High-pressure water enters a drone's tilting spray wand through a swivel: a fixed elbow sits on a turning pin. One small part must keep the elbow on the pin and also close the pin's water bore. 150 are needed a year.

Datum: the pin's end face, on the pin's axis.

- The pin's end face is 11 mm across. It has an M6 thread, 10 mm deep, that opens into the water bore. A 4 mm cross hole, centred 10.2 mm in from the end face, feeds this bore and must stay open.
- The elbow's end face stands 0.3 mm proud of the pin's. Its bore is 12 mm, without a chamfer at this end, and its outside is 19 mm.
- The elbow must stay free to turn, with 0.5 to 1 mm of end play on this side.
- Water pressure is 28 MPa.
- The swivel turns 15° each way many times an hour, which must not unscrew the part.
- It must come out with a plain screwdriver to change the seals.

One turned brass screw does both jobs. Its M6 thread closes the water bore and is sealed and locked with anaerobic adhesive, so the swivel's motion doesn't loosen it. If the pressure acts on the full 6 mm, the thrust is 28 × 28.3 = 0.79 kN. The thread carries it over 5 mm of length, at about 20 MPa in shear. The screw reaches 8 mm into the pin and ends 0.2 mm short of the cross hole.

Under the head an 8.2 mm boss, 1 mm high, seats on the pin's end. The 17 mm head therefore stands 1 mm off the pin and 0.7 mm off the elbow, so tightening the screw can't clamp the elbow. The head overlaps the edge of the 12 mm bore by 2.5 mm all round and stays inside the elbow's 19 mm outline.

The head is 4 mm thick and slopes off at its outer face. A 2 mm slot, 1.6 mm deep, takes the screwdriver. C360 turns and threads cleanly. The head is painted black; thread and boss are masked, as the adhesive needs bare brass to cure.

The part in FreeCAD (millimetres):

```python
"""Feed retainer."""

import math
import FreeCAD as App
import Part
from FreeCAD import Vector

Z = Vector(0, 0, 1)
BARREL_D = 19


def spin(profile):
    """Revolves (diameter, z) points about z."""
    points = [Vector(d / 2, 0, z) for d, z in profile]
    face = Part.Face(Part.makePolygon(points + points[:1]))
    return face.revolve(Vector(0, 0, 0), Z, 360)


def solid_of(profile):
    """Closes a turned profile on its axis."""
    return [(0, profile[0][1]), *profile, (0, profile[-1][1])]


def slab(size, at=(0, 0, 0)):
    """An upright block, standing on at."""
    w, d, h = size
    return Part.makeBox(w, d, h, Vector(at[0] - w / 2, at[1] - d / 2, at[2]))


def male_end(d, pitch, tip, shoulder):
    """A threaded spigot from its tip to its shoulder: chamfer, thread, relief."""
    way = math.copysign(1, shoulder - tip)
    relief, core = shoulder - way * 2 * pitch, d - 1.5 * pitch
    return [(core, tip), (d, tip + way * 0.75 * pitch), (d, relief), (core, relief), (core, shoulder)]


RETAINER_PROFILE = [*male_end(6, 1, -8, 0), (8.2, 0), (8.2, 1), (17, 1), (17, 2.5), (15, 4), (10, 5)]
RETAINER_SLOT = (2, 1.6)

cap = spin(solid_of(RETAINER_PROFILE))
cap = cap.cut(slab((BARREL_D, RETAINER_SLOT[0], 5), (0, 0, RETAINER_PROFILE[-1][1] - RETAINER_SLOT[1])))

result = cap
Part.show(result)
```
